- Needed: 300 a year, for a lab instrument that catches spilled ink.
- The part leads liquid out of a gutter's floor into a hose.
- Gutter: 304 sheet, 1 mm thick, with a 6 mm drain hole. The floor is flat for 10 mm to either side of the hole's centre. The joint must be watertight and permanent.
- Hose: silicone, 8 mm bore, 11 mm outside, pushed on by hand from below and held without a clip.
- Liquid: up to 30 mL at a time, without pressure; inks in water, alcohol or NMP, then rinsing solvent.
- No puddle may stay at the hole.

A permanent watertight joint to 304 sheet points to a weld, so the spigot is 304 as well. It is round throughout and is turned from bar, drilled and parted in one chucking.

The bore is 6 mm, the same as the gutter's hole, so no ledge holds liquid back. A flange 12 mm across and 1.5 mm thick lies against the floor. It covers 3 mm all round the hole and stays on the flat.

The neck is 8 mm, the hose's own bore. At the end a barb rises from 7.5 to 9 mm over 4 mm: the tip enters easily, and the hose closes behind the 9 mm edge. With no pressure in the line, that holds without a clip. The whole part is 16 mm long. It is passivated after welding, as the heat spoils the stainless surface.

The model, in CadQuery:

```python
"""Drain spigot, drawn upside down: the flange's face against the gutter is z = 0, and the tip points up."""

import cadquery as cq

LEAD_IN = 0.5
DRAIN_BORE = 6
SPIGOT = (8, 16)
SPIGOT_FLANGE = (12, 1.5)
SPIGOT_BARB = (9, 4)


def turned(*profile):
    """A body of revolution about z through (radius, height) corners."""
    return cq.Workplane("XZ").polyline(profile).close().revolve(360, (0, 0), (0, 1))


def spigot_profile():
    """Diameters and heights, from the tip to the flange."""
    (d, length), (flange_d, flange_t), (barb_d, barb_l) = SPIGOT, SPIGOT_FLANGE, SPIGOT_BARB
    return [(d - LEAD_IN, length), (barb_d, length - barb_l), (d, length - barb_l), (d, flange_t), (flange_d, flange_t), (flange_d, 0)]


spigot = turned((DRAIN_BORE / 2, 0), (DRAIN_BORE / 2, SPIGOT[1]), *[(d / 2, z) for d, z in spigot_profile()])

result = spigot
```
